Three bores in the iron castings of an oil-splashed sewing head must be closed from outside. Each is 12 mm across. The shallowest goes through a wall of 7 mm, and one opens in a spot face 15 mm across and 2 mm deep. Behind one there is only splash; over the other two, oil stands about 30 mm high. The spot-faced bore is also the way by which a shaft is drawn out for repair, so its closure has to come out again with ordinary tools. With three to a machine, 900 a year are wanted.

Splash and a few centimetres of oil don't need a thread, so this is a plain plug held and sealed by retaining compound. I turn it from aluminium 6061 bar and paint it.

The spigot is 11.96 mm across, which leaves a thin film of compound in the 12 mm bore. At 6 mm long it stays inside the thinnest wall. The head is 14 mm across and 3 mm thick: it stops the plug at the right depth and still fits the 15 mm spot face. A slot 2 mm wide and 1.2 mm deep takes a screwdriver, which turns the plug as it goes in and so spreads the compound. The slot ends short of the rim, so the blade can't slip out sideways. The ends have 0.8 mm chamfers, and the lower one leads the spigot in.

With a slot alone, the plug couldn't be taken out of the spot face. A medium-strength compound, at about 10 MPa on 12 mm by 5.2 mm of spigot, holds 2 kN or 12 Nm, and the slot's edges give way at about 6 Nm. Nor can pliers pull it, as the head stands only 1 mm proud and 0.8 mm of that is chamfer. So the head has an M4 hole in its middle, tapped 5 mm and drilled 7 mm deep, which leaves the inner end closed. A screw in this hole, with a nut and washer over a short piece of tube, then draws the plug; the compound must be no stronger than medium. The tube needs a bore of 16 mm, to pass the head and stand on the iron round the spot face. Below the slot, 3.8 mm of thread has about 38 mm² in shear, so 2 kN loads it to some 50 MPa, and 6061-T6 bears about 200 MPa.

The part in FreeCAD (millimetres):

```python
"""Small plug."""

import FreeCAD as App
import Part
from FreeCAD import Vector

RUN = 0.04
BUSH_8 = 12
PLUG_SLOT = 1.2
PULLER_DRILL, PULLER_DEPTH = 3.3, 7  # for M4, tapped 5 deep; the inner end stays closed

bore = BUSH_8
head = 14

shank = Part.makeCylinder((bore - RUN) / 2, 6, Vector(0, 0, -6))
shank = shank.makeChamfer(0.8, [e for e in shank.Edges if e.BoundBox.ZMax < -5.9])
cap = Part.makeCylinder(head / 2, 3)
cap = cap.makeChamfer(0.8, [e for e in cap.Edges if e.BoundBox.ZMin > 2.9])
plug = shank.fuse(cap).removeSplitter()

slot = Part.makeBox(
    2 * head / 3, 2, PLUG_SLOT, Vector(-head / 3, -1, 3 - PLUG_SLOT)
)
slot = slot.makeFillet(0.9, [e for e in slot.Edges if e.BoundBox.ZLength > PLUG_SLOT / 2])

# A screw in this hole draws the plug
puller_hole = Part.makeCylinder(
    PULLER_DRILL / 2, PULLER_DEPTH, Vector(0, 0, 3 - PULLER_DEPTH)
)

result = plug.cut(slot).cut(puller_hole).removeSplitter()
Part.show(result)
```
